We need the upper lid for an android's left eye, 100 a year. It closes through 45°.

Datum: the eye's centre, with x outward, away from the nose; angles are measured upward from straight ahead. The eyeball's radius is 12.5 mm. The silicone face is hollowed to a sphere of 14.6 mm radius round it, and its eye opening spans about 5 mm above and below centre.

The lid turns about the x axis on a 3 mm steel pin that comes from the nose side and ends at x = −13.1. The eye frame beside it leaves a round recess of 4.2 mm radius about the pin, outward from x = −20.3. A link drives the lid: its inner face is at x = 10.05, and its shoulder screw, M2, sits 16.5 mm from the axis at 124° with the lid open. The link pushes forward and 30° downward, with up to 28 N when the lid is open and 13 N when it is closed.

Only 2.1 mm lies between eyeball and face. I use a spherical shell from 13 to 14.3 mm radius: 1.3 mm of 17-4PH stainless steel, with 0.5 mm to the eye and 0.3 mm to the silicone. It is printed, solution-treated, reamed and tapped, aged to H900, then sanded, primed and painted in skin colour.

Open, the shell reaches from 20° to 100°, so its edge lies about 5 mm above centre, near the top of the opening. After 45° of travel it covers −25° to 55°. The edge is then 6 mm below centre, and the opening is shut.

The pin comes from one side only, so the lid has a 7 mm hub there, which clears the recess by 0.7 mm. Its bore is reamed to 3.03 mm, so that the overhanging lid does not wobble, and greased, since steel turns on steel there. At the outer side a 4 mm thick arm rises from the shell to the link. Its 1.6 mm hole is tapped M2 before the ageing, since the hardened steel easily breaks so small a tap. Threadlocker keeps the screw from working out as the lid blinks. Arm and shell are one piece, so there is no joint to work loose.

The steel is needed where the shell meets the hub: the section there is only 4.9 mm wide and 1.3 mm thick. If the open lid is held fast, the link twists it with 28 N × 24 mm = 670 N·mm. That makes a shear stress of about 290 MPa. ABS bears about 25 MPa and would break; 17-4PH aged to H900 bears about 600 MPa in shear, twice what is needed. The lid weighs 8 g in steel, which adds only about 0.1 N to the link's load.

The part in build123d (millimetres):

```python
"""Left eyelid, of 17-4PH stainless steel aged to H900."""

import math
from functools import cache
from build123d import *

X, Y, Z = Vector(1, 0, 0), Vector(0, 1, 0), Vector(0, 0, 1)
FLOW = -1  # marks a point of an outline that the line flows through; any other third number is a corner's radius
EYE_X = 29.5
EYE_R = 12.5
LID_AXLE = (3, 16)
LID_HUB = 9.5
LID_GAP, LID_T, LID_FROM, LID_TO = 0.5, 1.3, 20, 100  # degrees above the line of sight
LEVER_IN = 35.3
LEVER_OUT = 39.3
LID_CRANK = (16.5, 124)


def sin(degrees):
    return math.sin(math.radians(degrees))


def cos(degrees):
    return math.cos(math.radians(degrees))


def shifted(points, gap, closed=True):
    """The points moved sideways by gap, to the right of their run."""
    out, count = [], len(points)
    for k, p in enumerate(points):
        pairs = [(points[k - 1], p), (p, points[(k + 1) % count])][(not closed and k == 0):(1 if not closed and k == count - 1 else 2)]
        normals = [Vector(b[1] - a[1], a[0] - b[0]).normalized() for a, b in pairs]
        way = (normals[0] + normals[-1]).normalized()
        way *= gap / max(way.dot(normals[0]), 0.3)
        out.append((p[0] + way.X, p[1] + way.Y, *p[2:]))
    return out


def figure(points, grow=0):
    """A face from corners (u, v), rounded corners (u, v, radius) and points that it flows through (u, v, FLOW)."""
    points = list(points)
    if sum(a[0] * b[1] - a[1] * b[0] for a, b in zip(points, points[1:] + points[:1])) < 0:
        points.reverse()
    if grow:
        points = shifted(points, grow)
    corners = [k for k, p in enumerate(points) if p[2:] != (FLOW,)]
    if not corners:
        return Face(Wire([Edge.make_spline([Vector(p[:2]) for p in points], periodic=True)]))
    points = points[corners[0]:] + points[:corners[0]]
    edges, run, first = [], [], None
    for k, p in enumerate(points):
        here = enter = leave = Vector(p[:2])
        if p[2:] == (FLOW,):
            run.append(here)
            continue
        if p[2:] and p[2]:
            back, on = ((Vector(q[:2]) - here).normalized() for q in (points[k - 1], points[(k + 1) % len(points)]))
            half = back.get_angle(on) / 2
            enter, leave = (here + way * p[2] * cos(half) / sin(half) for way in (back, on))
            edges.append(Edge.make_three_point_arc(enter, here + (back + on).normalized() * p[2] * (1 / sin(half) - 1), leave))
        if run:
            edges += joining([*run, enter])
        run, first = [leave], enter if first is None else first
    return Face(Wire(edges + joining([*run, first])))


def joining(run):
    if len(run) > 2:
        return [Edge.make_spline(run)]
    return [Edge.make_line(*run)] if (run[1] - run[0]).length > 1e-5 else []


def disc(centre, diameter):
    return Face(Wire.make_circle(diameter / 2, Plane((*centre, 0))))


def lever(a, b, radius_a, radius_b):
    """Two round ends and the tangents between them."""
    a, b = Vector(a), Vector(b)
    along, lean = (b - a).normalized(), math.degrees(math.acos((radius_a - radius_b) / (b - a).length))
    left, right = along.rotate(Axis.Z, lean), along.rotate(Axis.Z, -lean)
    return Face(Wire([Edge.make_three_point_arc(a + left * radius_a, a - along * radius_a, a + right * radius_a), Edge.make_line(a + right * radius_a, b + right * radius_b),
                      Edge.make_three_point_arc(b + right * radius_b, b + along * radius_b, b + left * radius_b), Edge.make_line(b + left * radius_b, a + left * radius_a)]))


def across(axis, level):
    """The sketch plane square to an axis: (y, z) on x, (x, z) on y, (x, y) on z."""
    return {"x": Plane.YZ.offset(level), "y": Plane.XZ.offset(-level), "z": Plane.XY.offset(level)}[axis]


def pad(faces, axis, start, end, mode=Mode.ADD):
    """Extrudes sketches along an axis between two levels."""
    faces = faces if isinstance(faces, list) else [faces]
    return extrude([across(axis, min(start, end)) * face for face in faces], abs(end - start), dir={"x": X, "y": Y, "z": Z}[axis], mode=mode)


def pocket(faces, axis, start, end):
    pad(faces, axis, start, end, Mode.SUBTRACT)


def pegs(centres, diameter, axis, start, end):
    pad([disc(c, diameter) for c in centres], axis, start, end)


def holes(centres, diameter, axis, start, end):
    pocket([disc(c, diameter) for c in centres], axis, start, end)


def crank_pin(axis, crank):
    return axis[0] - crank[0] * cos(crank[1]), axis[1] + crank[0] * sin(crank[1])


@cache
def make_left_eyelid():
    """About the eye's centre."""
    inner, outer, pin = EYE_R + LID_GAP, EYE_R + LID_GAP + LID_T, crank_pin((0, 0), LID_CRANK)
    with BuildPart() as lid:
        Sphere(outer, rotation=(0, 90, 0))
        pad(figure([(0, 0), crank_pin((0, 0), (30, LID_FROM)), crank_pin((0, 0), (30, LID_TO))]), "x", -20, 12, Mode.INTERSECT)
        pegs([(0, 0)], 7, "x", LID_HUB - EYE_X, -12.6)
        pad(lever(crank_pin((0, 0), (11.4, LID_TO - 8)), pin, 1.6, 2.9), "x", LEVER_IN - EYE_X, LEVER_OUT - EYE_X)
        Sphere(inner, rotation=(0, 90, 0), mode=Mode.SUBTRACT)
        holes([(0, 0)], LID_AXLE[0] + 0.03, "x", -EYE_X, 0)
        holes([pin], 1.6, "x", 0, 20)  # core hole, tapped M2 before the ageing
    return lid.part


result = make_left_eyelid()
```
